Fixed half of the starboard horizontal tail on a survey drone, removable for transport.

Datum: the elevator's hinge axis at the foam's root end; outboard and forward.
- The root rib has a symmetric section of 219 mm chord, cut off 1.5 mm ahead of the axis, with its nose 169 mm forward. It is 26 mm thick and stands 0.6 mm proud of the foam.
- Two bonded carbon fibre tubes, 8 mm outside and 6 mm inside: one 125 mm forward, reaching 47 mm outboard; one 60 mm forward, reaching 302 mm.
- Two 4.8 mm screw bosses stand 6 mm out of the rib into the foam, 87 and 97 mm forward, 4.4 mm below the axis.
- The elevator spans 3 to 285 mm outboard. Three hinges, 4 mm wide and 3.6 mm thick, at 12, 84 and 244 mm; each leaf reaches 18 mm forward.
- Air load 16 N.
- Half span of the whole tail: at most 500 mm from the aircraft's centreline, which is 86 mm inboard of the datum.
- Outdoors; 400 a year.

The longer tube does the structural work. With 16 N centred about 190 mm from the joint, it sees 3 N m, or some 90 MPa if it carries everything. The foam only has to keep the section and pass load to the tube, so I mould it solid in bead foam.

The chord shrinks from 219 mm at the root to 170 mm near the tip, and the thickness from 25 to 19 mm. The rounded tip ends 371.5 mm from the root. Outboard of the elevator it keeps the full chord, which shields the elevator's end.

The tube channels are open below, 8.1 mm wide with a round top, so the tubes are laid in with glue instead of being pushed into blind holes. The hinge slots open below too. A pocket 16 mm wide and 6.3 mm deep at the root clears the rib's bosses. The rear face stands 1.5 mm ahead of the axis.

The part in FreeCAD (millimetres):

```python
"""Tailplane right.

Origin and axes are the aircraft's: x to starboard, y forward, z up. The brief's datum lies at (86, -1060, 304).
"""

import math
import FreeCAD as App
import Part
from FreeCAD import Vector

GLUE = 0.1  # bond line
TAIL_Z = 304
TAIL_STUB = 59
TAIL_ROOT = 86
TAIL_TE = -1110
TAILPLANE = [(TAIL_ROOT, -891, 24), (430, -940, 18)]  # x, leading edge, thickness
TAILPLANE_TIP = [TAILPLANE[-1], (442, -943, 17), (451, -952, 14), (455.5, -970, 10), (457.5, -1000, 5)]
TAIL_SPARS, TAIL_SPAR_X = [(-935, 125), (-1000, 380)], 8  # y, length; inner end
TAIL_TUBE = (10, 8, 146)
HINGE_GAP = 1.5
END_GAP = 3
ELEVATOR_LINE, ELEVATOR, ELEVATOR_HINGES = Vector(0, -1060, TAIL_Z), (89, 371), (98, 170, 330)
HINGE = (4, 18, 3.6)  # width, length and thickness of a leaf
HOOK = (25, 16, 0.4, 8.5)  # reach, width, thickness, foot
HOOK_BOSS = 8
TAIL_HOOK_Y, TAIL_HOOK_Z = -968, 295
FAR = 2000


def slab(x=(-FAR, FAR), y=(-FAR, FAR), z=(-FAR, FAR)):
    """The room between pairs of planes."""
    (x0, x1), (y0, y1), (z0, z1) = sorted(x), sorted(y), sorted(z)
    return Part.makeBox(x1 - x0, y1 - y0, z1 - z0, Vector(x0, y0, z0))


def about(middle, width):
    return middle - width / 2, middle + width / 2


def foil(chord, thick, tail=3, steps=8):
    """Points (aft, up) of a NACA four-digit section, from the upper trailing edge round the nose to the lower."""
    points = []
    for k in range(steps, -steps - 1, -1):
        t = k / steps
        u = t * t
        half = 5 * thick * (0.2969 * abs(t) - 0.126 * u - 0.3516 * u**2 + 0.2843 * u**3 - 0.1036 * u**4)
        half += tail / 2 * u
        points.append((u * chord, math.copysign(half, t)))
    return points


def closed(points):
    curve = Part.BSplineCurve()
    curve.interpolate(Points=points, Parameters=[float(k) for k in range(len(points))])
    return Part.Wire([curve.toShape(), Part.LineSegment(points[-1], points[0]).toShape()])


def tail_section(x, front, thick):
    return closed([Vector(x, front - u, TAIL_Z + h) for u, h in foil(front - TAIL_TE, thick)])


def surface_gap(span):
    return slab((span[0] - END_GAP, span[1] + END_GAP), (-130, HINGE_GAP), (-40, 40))


def hinge_slots(stations, side):
    """Slots for the hinges, open to one face."""
    width, length, thick = HINGE
    return [slab(about(x, width + GLUE), about(0, 2 * length + 1), (-side * (thick + GLUE) / 2, side * 30)) for x in stations]


def boss_room(z, depth=HOOK_BOSS + 0.3):
    """In the foam behind a hook's foot."""
    x = TAIL_STUB + HOOK[0]
    return slab((x, x + depth), about(TAIL_HOOK_Y, HOOK[1]), (TAIL_HOOK_Z - z[0], TAIL_HOOK_Z - z[1]))


def channel(d, y, z, start, end):
    """A round-topped groove along x, open below."""
    r = d / 2
    left, right = Vector(start, y - r, z), Vector(start, y + r, z)
    arc = Part.Arc(left, Vector(start, y, z + r), right).toShape()
    sides = Part.makePolygon([right, Vector(start, y + r, z - 30), Vector(start, y - r, z - 30), left])
    return Part.Face(Part.Wire([arc] + sides.Edges)).extrude(Vector(end - start, 0, 0))


def make_tailplane_right():
    panel = Part.makeLoft([tail_section(*row) for row in TAILPLANE], True, True)
    tip = Part.makeLoft([tail_section(*row) for row in TAILPLANE_TIP], True, False, False, 8)
    tailplane = panel.fuse(tip)

    # One flat trailing edge across panel and tip
    tailplane = tailplane.cut(slab(y=(-FAR, TAIL_TE + 0.005)))

    cuts = [s.translated(ELEVATOR_LINE) for s in [surface_gap((0, ELEVATOR[1])), *hinge_slots(ELEVATOR_HINGES, -1)]]
    cuts += [channel(TAIL_TUBE[1] + GLUE, y, TAIL_Z, 0, TAIL_SPAR_X + length + 1) for y, length in TAIL_SPARS]
    cuts.append(boss_room((-7.2, 12)))
    return tailplane.cut(cuts).removeSplitter()


result = make_tailplane_right()
Part.show(result)
```
